A track tensioner pushes against this bracket. It stands on top of a steel beam 30 mm wide, and the datum is the centre of the beam's top face.

An M10 threaded rod runs along the beam, 22 mm above the datum, and must slide freely through the bracket. A nut bears on each side, 16 mm across flats and 18.5 mm across corners: one takes the thrust, the other locks the setting. The thrust is 600 N along the rod.

The rubber track runs overhead. When tight, its guide teeth come down to 42 mm above the datum, in two rows that start 7.5 mm to either side of the centreline. The track can sag and wander by a few millimetres, and must not touch. Expect mud and water. Quantity: 100 a year.

The thrust bends the lug at its foot: 600 × 22 = 13,200 N·mm. A section 20 mm wide and 8 mm thick has a modulus of 213 mm³, so the stress is 62 MPa, low for S355.

The lug is 36 mm high. Square top corners would stand right under the teeth with 6 mm to spare. Clipping them 7 mm wide and 9 mm high raises the gap to about 7.5 mm. The clipped edges are still 11 mm from the rod's centre, so the nuts bear on their full faces.

This outline is why the lug is laser-cut from 8 mm plate instead of sawn from bar. The 11 mm hole is drilled afterwards. It gives the rod 1 mm of clearance and leaves 4.5 mm of steel at each side. A 0.5 mm chamfer leads the rod in. The straight foot is fillet welded to the beam.

The model, in build123d:

```python
"""Beam lug."""

from build123d import *

BEAM_H = 60
POST_T, POST_W, POST_LEAD_IN = 8, 20, 0.5  # thickness, width, and the chamfer that leads the rod in
BEAM_LUG_H = 36
LUG_CLIP = (7, 9)  # its top corners are cut off so wide and so high, under the two rows of teeth
ROD_HOLE = 11
ROD_RISE = 52  # above the beam's centre
BEAM_LUG_HOLE = ROD_RISE - BEAM_H / 2
BEAM_LUG_SIDE = [(POST_W / 2, 0), (POST_W / 2, BEAM_LUG_H - LUG_CLIP[1]), (POST_W / 2 - LUG_CLIP[0], BEAM_LUG_H)]
outline = BEAM_LUG_SIDE
hole_z = BEAM_LUG_HOLE

with BuildPart() as lug:
    with BuildSketch(Plane.YZ):
        Polygon(*outline, *[(-y, z) for y, z in outline[::-1]], align=None)
    extrude(amount=POST_T)
    with Locations(Plane((0, 0, hole_z), z_dir=(-1, 0, 0))):
        CounterSinkHole(ROD_HOLE / 2, ROD_HOLE / 2 + POST_LEAD_IN, counter_sink_angle=90)

result = lug.part
```
